A band of blue light should show which way our robot is facing and that it is active. You are designing the right-hand band.

Datum: the robot's middle, on top of its 5 mm aluminium deck. The body's outline there is a square 550 mm across, with sides bulged at R1300 and corners of R130. The deck's edge lies 4.5 mm inside it. The shells above and below leave a slot from z = -7.5 to +8.5. It runs from x = 163.5 at the rear, round the corner, to y = 164.5 on the side.

The light comes from a 24 V LED tape, 6 mm high and 1.5 mm thick, which must stay hidden inside and light the band evenly. The band gets knocked and wiped, and warms by about 20 °C. The deck can be tapped. 500 a year.

The band must spread light and also be the visible surface, so it is one solid piece of opal acrylic. Routing it from sheet needs no tool, which suits 500 a year and a curved outline.

Its section is an L. The upper limb lies on the deck, 8 mm high and 21 mm deep. The tape is glued to its inner edge, and the light crosses the full depth of opal before it is seen. That evens out the tape.

A 4 mm thick lip hangs 7 mm over the deck's edge, with 1.5 mm of play. It makes the glowing face 15 mm high, with 0.5 mm to each shell, and hides the deck. The face stands 1 mm outside the body's outline. The shells lean in from there, so at the slot's edges it is about 1.3 mm proud of the lower one and 2.3 mm of the upper.

The lip hangs below the tape, which sits at mid-height of the upper limb. Under z = -1.6 no light reaches the face straight, only what the opal scatters. The lowest 5 mm will therefore glow more dimly, and a lit sample must show whether the band is even enough before a batch is routed.

Three M3 screws hold it: one in the corner and two on the side. Over the 332 mm between the outer ones, acrylic grows about 0.3 mm more than the deck. Holes of 4 mm allow for that.

The part in CadQuery (millimetres):

```python
"""Right light guide. It lies on the upper deck with z = 0; its lip hangs over the deck's edge."""

import math
import cadquery as cq

SIDES = (-1, 1)
CLEAR = {3: 3.4, 4: 4.5, 5: 5.5, 6: 6.6, 8: 9, 10: 11}  # ISO 273 clearance holes
BASE_HALF, BASE_BULGE, BASE_CORNER = 275, 1300, 130
GUIDE_END, GUIDE_T, GUIDE_LIP, GUIDE_PROUD = 164, 8, 7, 1  # where the band ends; its height above and below the deck's top; how far it stands outside the outline
GUIDE_W = 20
GUIDE_LIP_INSET = 3
GUIDE_FIX_INSET = 12
GUIDE_FIX_Y = 110


def corner_centre(half, bulge, corner):
    return (math.sqrt(2 * (bulge - corner) ** 2 - (bulge - half) ** 2) - (bulge - half)) / 2


def bulged(half, bulge, corner):
    """A square whose sides are arcs of radius bulge, with round corners."""
    c, grow = corner_centre(half, bulge, corner), bulge / (bulge - corner)
    a, b, d = c * grow, (c + bulge - half) * grow - bulge + half, c + corner / math.sqrt(2)
    return (
        cq.Workplane("XY")
        .moveTo(-a, b)
        .threePointArc((0, half), (a, b))
        .threePointArc((d, d), (b, a))
        .threePointArc((half, 0), (b, -a))
        .threePointArc((d, -d), (a, -b))
        .threePointArc((0, -half), (-a, -b))
        .threePointArc((-d, -d), (-b, -a))
        .threePointArc((-half, 0), (-b, a))
        .threePointArc((-d, d), (-a, b))
        .close()
    )


def base_plan(inset):
    return bulged(BASE_HALF - inset, BASE_BULGE - inset, BASE_CORNER - inset)


def base_edge(inset, along):
    """How far a side of the base's plan stands from the middle, at a distance along that side."""
    return math.sqrt((BASE_BULGE - inset) ** 2 - along**2) - BASE_BULGE + BASE_HALF


def guide_fix():
    diagonal = corner_centre(BASE_HALF, BASE_BULGE, BASE_CORNER) + (BASE_CORNER - GUIDE_FIX_INSET) / math.sqrt(2)
    return [(diagonal, -diagonal), *[(base_edge(GUIDE_FIX_INSET, GUIDE_FIX_Y), s * GUIDE_FIX_Y) for s in SIDES]]


def guide_field(height):
    return (
        cq.Workplane("XY")
        .box(BASE_HALF, 2 * BASE_HALF, height, centered=False)
        .translate((GUIDE_END, GUIDE_END - 2 * BASE_HALF, 0))
    )


def guide_band(height):
    return (
        base_plan(-GUIDE_PROUD)
        .extrude(height)
        .cut(base_plan(GUIDE_W).extrude(height))
        .intersect(guide_field(height))
    )


guide = (
    guide_band(GUIDE_T + GUIDE_LIP)
    .translate((0, 0, -GUIDE_LIP))
    .cut(base_plan(GUIDE_LIP_INSET).extrude(-GUIDE_LIP))
    .faces(">Z")
    .workplane(origin=(0, 0, 0))
    .pushPoints(guide_fix())
    .hole(CLEAR[3] + 2 * 0.3)
)

result = guide
```
